Under a steered drive unit, a vertical steel leg, 20 mm thick and 250 wide, hangs from a horizontal plate and carries the wheel on its front. The joint needs stiffening from behind, at 95 mm either side of the middle, where the plate reaches about 78 mm past the leg's rear face and a motor 130 mm wide lies centrally, its top 93 mm below the plate. The leg has an 84 mm wide cable slot right at the joint. The floor is 308 mm below the plate: there the wheel pushes up with 7 kN, 72 mm in front of the leg's mid-plane, and sideways with up to 4.2 kN, square to the leg's face. Two pieces per unit and two units per vehicle make 120 a year.

At the plate the leg sees 4.2 × 0.308 + 7 × 0.072 = 1.8 kN m. The cable slot leaves 166 mm of its width, so a leg 20 mm thick alone would reach about 160 MPa right at a weld.

A triangular plate on each side of the motor makes the joint deeper. I cut it by laser from 10 mm S355, the same grade as its neighbours, and weld it to both. It runs 95 mm down the leg and 62 mm out under the plate. With two of them the stress falls to about 54 MPa, at their outer edge.

Both ends of the slope finish in a 12 mm straight edge and not in a point, which would burn away in welding. At 95 mm from the middle the inner faces clear the motor's sides by 25 mm.

The model, in OpenSCAD:

```openscad
// Leg gusset. z = 0 is the floor, with the plate's underside at z = 308; y = 0 is the wheel's mid-plane, with the leg's rear face at y = 82; x = 0 is the middle of the gusset's own thickness.

$fn = 96;

// planetary wheel gearbox 215
HUB_GEAR_NOSE = 67;
HUB_GEAR_THICK = 20;

PLATE_T = 10;
WHEEL_W = 100;
WHEEL_WEB = 25;
HUB_AT = WHEEL_WEB - WHEEL_W / 2;  // y of the gearbox's output face
LEG_FACE = HUB_AT + HUB_GEAR_NOSE + HUB_GEAR_THICK;  // y of the face that the gearbox's flange lies on
LEG_T = 20;
SWIVEL_Z = 308;

module gusset() {
    y = LEG_FACE + LEG_T;
    rotate([90, 0, 90])
        linear_extrude(PLATE_T, center = true)
            polygon([
                [y, SWIVEL_Z - 95],
                [y + 12, SWIVEL_Z - 95],
                [y + 62, SWIVEL_Z - 12],
                [y + 62, SWIVEL_Z],
                [y, SWIVEL_Z]
            ]);
}

gusset();
```
